Two sample drawers slide into a chilled chamber side by side. When they are shut, room air must not get in round them, or it will bring dew. Design the one seal that both close on.

It stands on a shelf, between cheeks 233 mm apart and under a cover 77 mm above the shelf. The drawers' centres are 57 mm left and right of the middle. Each drawer's tray is 98.5 mm wide and reaches from 6 to 52 mm above the shelf; users may lift it 1 mm on its way. The closing rim behind each face is 109 mm wide, and a strip behind the face reaches up to 58 mm and down to 2 mm. Shelf, cheeks and cover reach 8.5 mm behind the closed rims; nothing stands behind the seal. Users close the drawers by hand, with little force. Yearly need: 1,500.

Light closing force and an airtight face call for soft closed-cell foam. It is 6 mm thick, bonded by its edges, and stands so that a shut drawer presses it by 0.3 mm.

One die-cut piece with two windows avoids joints between strips. It is 233.4 mm wide, a slight squeeze between the cheeks, and 77 mm high to touch shelf and cover. Each window is 101 x 49.5 mm, starting 4.5 mm above the shelf. The tray passes with 1.25 mm at each side, 1.5 mm below and 2 mm above, enough for the lift.

The rim laps the foam by 4 mm at each side, and the strip by 4 mm above and 2.5 mm below the window. The lower web is only 4.5 mm high, but the shelf carries it. Between the drawers 13 mm remain.

CAD program (CadQuery, mm):

```python
"""Drawer seal, lying flat. The middle between the cheeks is at x = 135 and the shelf at y = 248, with y upward; z is the thickness."""

import cadquery as cq

WINDOW_X = 135
OPENING_W = 234
DRAWER_XS = (78, 192)
DRAWER_Z = (268, 324)
INTAKE_TOP = 248
DRAWER_SEAL = 6
DRAWER_WAY = (101, 252.5, 302)

width, low, top = DRAWER_WAY
seal_top = DRAWER_Z[1] + 1

result = (
    cq.Workplane("XY")
    .pushPoints([(WINDOW_X, (INTAKE_TOP + seal_top) / 2)])
    .rect(OPENING_W - 0.6, seal_top - INTAKE_TOP)
    .pushPoints([(x, (low + top) / 2) for x in DRAWER_XS])
    .rect(width, top - low)
    .extrude(DRAWER_SEAL)
)
```
